Crews lock each removable wing of a small aircraft with one screw, turned by hand from above, often with gloves and in the rain. Taking the top of a Ø9 × 0.5 spring washer as z 0, the screw passes the washer's Ø4.3 hole and a 5 mm thick tongue, and enters an M4 threaded insert that lies between z −14 and −8; above the washer it stands in a Ø10 well, and the aircraft's skin is about 35 mm up. It must resist 35 N across its thread as the wing pulls outward, and 300 are needed a year.

The thread is deep in the body and the fingers are outside, so the screw is a long neck with M4 at one end and a head at the other. The thread is 13 mm long, which puts its tip 5 mm into the insert and 1 mm short of the insert's far end.

The neck is Ø8: it leaves 1 mm all round in the well, and its shoulder presses on the washer. At 36 mm long it lifts the head just clear of the skin. The head is Ø14 × 8, which gives finger and thumb room to hold it. Wet gloves would slip on a smooth rim, so it has a straight knurl of 1 mm pitch: 44 grooves, 0.4 mm deep, that run out in the chamfers.

Across the thread, 35 N is only about 4 MPa in shear and, 5 mm above the insert, about 60 MPa in bending; repeated tightening matters more, so I choose 7075-T6. It is turned from bar, the slender shank first, close to the collet, so that it does not bend away from the tool.

CAD program (build123d, mm):

```python
"""Wing screw."""

from functools import cache
from build123d import *

def turned(points):
    """A solid of revolution about z from points (radius, z)."""
    return Solid.revolve(Face(Wire.make_polygon([(r, 0, z) for r, z in points])), 360, Axis.Z)


WING_SCREW = (13, 8, 36, 14, 8)  # M4 length; neck diameter and length; knurled head diameter and height
KNURL = (44, 0.4)  # grooves round the head, at 1 mm pitch; their depth


@cache
def make_wing_screw():
    thread, neck, rise, head, high = WING_SCREW
    count, deep = KNURL
    with BuildPart() as screw:
        add(turned([(0, -thread), (1.5, -thread), (2, 0.5 - thread), (2, 0), (neck / 2, 0), (neck / 2, rise), (head / 2 - 0.5, rise), (head / 2, rise + 0.5),
                    (head / 2, rise + high - 1), (head / 2 - 1, rise + high), (0, rise + high)]))
        with BuildSketch(Plane.XY.offset(rise)):
            with PolarLocations(head / 2, count, 180 / count):
                Polygon((-deep, 0), (0.1, -deep - 0.1), (0.1, deep + 0.1), align=None)  # 90 degree groove, open outward
        extrude(amount=high, mode=Mode.SUBTRACT)
    return screw.part


result = make_wing_screw()
```
